A draw-wire sensor measures how far a robot's boom has slid out. The wire's end needs a hold on the moving wrist. Seen from the front, the wrist's axis is the datum, x to the robot's left and y up.

- The hold is fixed to the flat rear face of the wrist's cap, which has M4 threads at (0, 10) and (0, -10).
- The wire runs parallel to the boom at (37, -64) and pulls to the rear with a few newtons.
- A fixed boom tube, 45 mm across, has its centre at (0, -45). The part travels along it for 300 mm and must stay 5 mm clear.
- The wire is 0.8 mm thick.
- Used in rain.
- Yearly number: 25.

The wire lies beyond the boom tube as seen from the wrist, so the part has to reach round it. A flat hook does this: a plate across the cap, then an arm 12 mm wide that goes down beside the tube to the wire. Since it is all in one plane, it is simply cut by laser from 2 mm aluminium 5052, with no bend that could shift the wire's end. It is tumbled and anodised.

The plate passes 6.5 mm above the tube and the arm 8.5 mm beside it, so it runs free over the whole stroke.

The pull acts square to the plate. Taking 5 N at 40 mm below the top of the arm, 200 N·mm on a section of 8 mm³ gives 25 MPa.

The wire passes from behind through a 2.5 mm hole. At 0.8 mm thick it would slip out again, so a stainless stop sleeve at least 4 mm across must be crimped on its end, in front of the plate. Two 4.5 mm holes take the screws.

The part in build123d (millimetres):

```python
"""Wire anchor. Reaches from the wrist's cap round the boom tube to the end of the measuring wire.

X and Y are as in the brief. Z points forward, and the plate lies from 345 to 347.
"""

from build123d import *

CLEAR = {3: 3.4, 4: 4.5, 5: 5.5, 6: 6.6, 8: 9.0}
THRUST_FROM = -64
SENSOR_AT = (16, THRUST_FROM - 100)
WIRE_AT = (37, SENSOR_AT[0] - 35)  # from the boom tube's axis; the measuring wire runs low beside the tube
WRIST_RISE = 45
WRIST_FROM = 350
ANCHOR_AT = WRIST_FROM - 5
SHEET = 2
FORWARD = (1, 0, 0)  # these four names hold in the robot's frame; in this part's, X is left, Y up and Z forward, so DOWN faces the rear
LEFT = (0, 1, 0)
UP = (0, 0, 1)
DOWN = (0, 0, -1)
INTO_FACE = (Align.CENTER, Align.CENTER, Align.MAX)


def on(x, y, z, out=UP, across=None):
    """A place whose Z points out of a face."""
    return Location(Plane((x, y, z), across or (LEFT if out[0] else FORWARD), out))


def grid(dx, dy, z, out=UP, centre=(0, 0)):
    return [on(centre[0] + x, centre[1] + y, z, out) for x in sorted({-dx / 2, dx / 2}) for y in sorted({-dy / 2, dy / 2})]


ANCHOR_SCREWS = grid(0, 20, ANCHOR_AT, DOWN)


def drill(d, depth, places):
    with Locations(places):
        Cylinder(d / 2, depth, align=INTO_FACE, mode=Mode.SUBTRACT)


def outline(points, r=0, mode=Mode.ADD):
    """A polygon, wound anticlockwise, with rounded corners."""
    area = sum(a[0] * b[1] - b[0] * a[1] for a, b in zip(points, points[1:] + points[:1]))
    with BuildSketch(mode=Mode.PRIVATE) as shape:
        Polygon(*(points if area > 0 else points[::-1]), align=None)
        if r:
            fillet(shape.vertices(), r)
    add(shape.sketch, mode=mode)


x, y = WIRE_AT[0], WIRE_AT[1] - WRIST_RISE
with BuildPart() as anchor:
    with BuildSketch(Plane.XY.offset(ANCHOR_AT)):
        outline([(-8, 16), (10, 16), (x + 6, -10), (x + 6, y - 5), (x - 6, y - 5), (x - 6, -24), (20, -16), (-8, -16)], 3)
        with Locations((x, y)):
            Circle(1.25, mode=Mode.SUBTRACT)
    extrude(amount=SHEET)
    drill(CLEAR[4], SHEET, ANCHOR_SCREWS)

result = anchor.part
```
